This is the steered piece that holds a rover's wheel axle; eight a year are required. Datum: the crossing of kingpin and axle lines. Above and below, two fixed jaws leave a 31.6 mm gap, and M3 kingpin screws in brass bushes enter from both, their tips 9.6 mm from the axle line. Two 8 x 16 x 5 mm bearings carry the axle, with their far faces 10 and 34 mm outboard. An 18 mm joint cup turns inside, from 4 mm inboard to 9.2 mm outboard. A vertical M3 bolt 38 mm ahead carries a steering ball below and, on half the pieces, another above; their facing ends are 5 mm apart. The tyre's 66 N acts 52 mm outboard; steering force reaches 465 N at 30 degrees of lock. A flat fixed face 15.1 mm inboard, 28 mm wide, should stop it at 31 degrees when the arm swings inboard; the other way, a tie rod on the lower ball brings the opposite piece to its own face. Grit is everywhere.

One milled 6061-T6 piece joins kingpins, bearings and steering arm, so there is no joint to work loose. The body is 31 mm high, which leaves 0.3 mm at each jaw.

A 19.4 mm mouth clears the turning cup by 0.7 mm all round. Where it runs into the 23 mm nose the wall is only 1.8 mm. That ring has a section modulus of 590 mm³, and 66 N on a 46 mm lever gives about 5 MPa. Steering loads it harder: at lock, up to 465 N x cos 30° x 38 mm = 15.3 N m passes through it to a jammed wheel, which gives about 26 MPa, still under a tenth of the alloy's yield of 276 MPa.

The bearings sit in seats at the two ends of a 13.5 mm bore, whose lip touches only their outer rings. Their centres are 19 mm apart.

The arm is 5 mm thick to fit between the balls and 12 mm deep at its root. At lock, 465 x cos 30° = 403 N on a 23 mm lever gives about 77 MPa in bending. The other part, 465 x sin 30° = 233 N, runs along the arm 6.5 mm off its middle and bends it the thin way by another 30 MPa: 107 MPa in all, against a yield of 276 MPa. The ball's offset from the arm also adds some twist. Its flank meets the fixed face at 31 degrees as it swings inboard, and the tie rod passes on the opposite piece's stop the other way, so no separate stop is needed.

The model, in CadQuery:

```python
"""Knuckle. The origin is the crossing of kingpin and axle lines; X points ahead, Z outboard, and Y lies along the kingpin."""

import cadquery as cq

M3_CLOSE = 3.1
LEAD_IN = 0.3
SEAT = 0.012  # comes off a bearing's seat: M7
BEARING_688 = (8, 16, 5, 10.6)
KNUCKLE_W, KNUCKLE_H, KNUCKLE_T, KNUCKLE_FLAT = 24, 31, 12, 12
KNUCKLE_NOSE_D, KNUCKLE_L, KNUCKLE_SEAT, KNUCKLE_MOUTH, KNUCKLE_LIP = 23, 34, 10, 19.4, 13.5
STEER_ARM, STEER_ARM_T, STEER_ARM_R = 38, 5, 4.5
CASE_FILLET = 3.2


def facing(origin, way):
    return cq.Workplane(cq.Plane(origin, normal=way))


def hole(body, place, d, depth, lead=LEAD_IN):
    """A hole down from a workplane, with a lead-in chamfer."""
    return body.copyWorkplane(place).cskHole(d, d + 2 * lead, 90, depth)


def knuckle_outline():
    w, h, flat = KNUCKLE_W / 2, KNUCKLE_H / 2, KNUCKLE_FLAT / 2
    upper = [(STEER_ARM + STEER_ARM_R + 0.5, STEER_ARM_T / 2), (w, STEER_ARM_T / 2), (w, h - 6), (flat, h), (-flat, h), (-w, h - 6)]
    return cq.Workplane("XY").polyline(upper + [(x, -y) for x, y in reversed(upper)]).close()


w, h, half = KNUCKLE_W / 2, KNUCKLE_H / 2, KNUCKLE_T / 2

side = (
    cq.Workplane("XZ")
    .moveTo(STEER_ARM, STEER_ARM_R)
    .lineTo(w + 4, half)
    .lineTo(-w - 1, half)
    .lineTo(-w - 1, -half)
    .lineTo(w + 4, -half)
    .lineTo(STEER_ARM, -STEER_ARM_R)
    .threePointArc((STEER_ARM + STEER_ARM_R, 0), (STEER_ARM, STEER_ARM_R))
    .close()
    .extrude(KNUCKLE_H, both=True)
)
nose = cq.Workplane("XY", origin=(0, 0, half)).circle(KNUCKLE_NOSE_D / 2).extrude(KNUCKLE_L - half)

knuckle = (
    knuckle_outline()
    .extrude(half, both=True)
    .edges("|Z")
    .edges(cq.selectors.BoxSelector((w - 1, -STEER_ARM_T, -half), (w + 1, STEER_ARM_T, half)))
    .fillet(CASE_FILLET)
    .intersect(side)
    .union(nose)
)

outboard = facing((0, 0, KNUCKLE_L), (0, 0, 1))
knuckle = knuckle.copyWorkplane(outboard).hole(KNUCKLE_LIP, KNUCKLE_L)
knuckle = hole(knuckle, outboard, BEARING_688[1] - SEAT, BEARING_688[2])
knuckle = hole(knuckle, facing((0, 0, -half), (0, 0, -1)), KNUCKLE_MOUTH, half + KNUCKLE_SEAT)
knuckle = hole(knuckle, facing((0, 0, KNUCKLE_SEAT), (0, 0, -1)), BEARING_688[1] - SEAT, BEARING_688[2])
for way in (1, -1):
    knuckle = hole(knuckle, facing((0, way * h, 0), (0, way, 0)), 3, h, 0.2)
knuckle = hole(knuckle, facing((STEER_ARM, STEER_ARM_T / 2, 0), (0, 1, 0)), M3_CLOSE, STEER_ARM_T, 0.2)

result = knuckle
```
